I need a small tyre for two wheels of a toy robot. One wheel just rolls along. The other is driven and lies crosswise; it touches the table only at the edge, and then has to push the robot's nose sideways.

Both rims are 17 mm across and 3.4 mm wide. Round the middle of each runs a bead 1.2 mm wide and 0.5 mm high. The running diameter must be 21 mm, since it sets how far the crosswise wheel hangs above the table.

Each wheel carries 0.5 to 0.6 N on wood, laminate or glass. The tyre is put on by hand and may not need adhesive. With two in each robot that makes 200,000 a year.

It needs grip on smooth tables and a way to stay on the rim without glue, so I mould it in TPE and let it hold itself. The bore is 16.7 mm on a 17 mm rim, a stretch of 1.8%, and a groove 0.5 mm deep fits over the bead. The groove is a little wider than the bead, so the tyre drops into place when it is pushed on. The same softness lets it be stripped off the core.

Between bore and tread there are 2.03 mm of rubber, and 1.53 mm over the groove. Rubber keeps its volume, so when the rim stretches the bore by 0.3 mm the tread grows as well. A tyre moulded at 21 mm would grow to √(10.5² - 8.35² + 8.5²) = 10.62 mm in radius, or 21.2 mm across, and run 0.2 mm over the 21 mm that it must have. I therefore mould it at 20.75 mm, which the rim brings to √(10.375² - 8.35² + 8.5²) = 10.50 mm in radius, or 21.0 mm across. The section is the same from both sides, so it can't be put on the wrong way round.

Both shoulders are rounded by 1 mm, which leaves a flat tread of 1.4 mm. The tool parts where the tread runs into one shoulder. Any flash then stays off the middle of the tread, but it still stands out from the full diameter and would change how the wheel runs, so it must be kept under 0.05 mm or trimmed.

The part in FreeCAD (millimetres):

```python
"""Tyre. ."""

import FreeCAD as App
import Part
from FreeCAD import Vector

TYRE_D = 20.75  # as moulded; on the rim it grows to 21
TYRE_W = 3.4
TYRE_ROUND = 1
WHEEL_D = 17
BEAD_W, BEAD_H = 1.2, 0.5  # keeps the tyre on the rim


def about(middle, size):
    return middle - size / 2, middle + size / 2


def turned(points):
    """Revolves a section of (radius, height) about the z axis."""
    corners = [Vector(r, 0, z) for r, z in points]
    section = Part.Face(Part.makePolygon(corners + corners[:1]))
    return section.revolve(Vector(0, 0, 0), Vector(0, 0, 1), 360)


rim_d = WHEEL_D
width = TYRE_W

bore, (a, b) = rim_d / 2 - 0.15, about(TYRE_W / 2, BEAD_W + 0.1)
tyre = turned([
    (bore, 0), (TYRE_D / 2, 0), (TYRE_D / 2, TYRE_W), (bore, width),
    (bore, b + 0.1), (bore + BEAD_H, b - 0.2), (bore + BEAD_H, a + 0.2), (bore, a - 0.1),
])
rims = [e for e in tyre.Edges if isinstance(e.Curve, Part.Circle) and abs(e.Curve.Radius - TYRE_D / 2) < 1e-4]
tyre = tyre.makeFillet(TYRE_ROUND, rims)

result = tyre
Part.show(result)
```
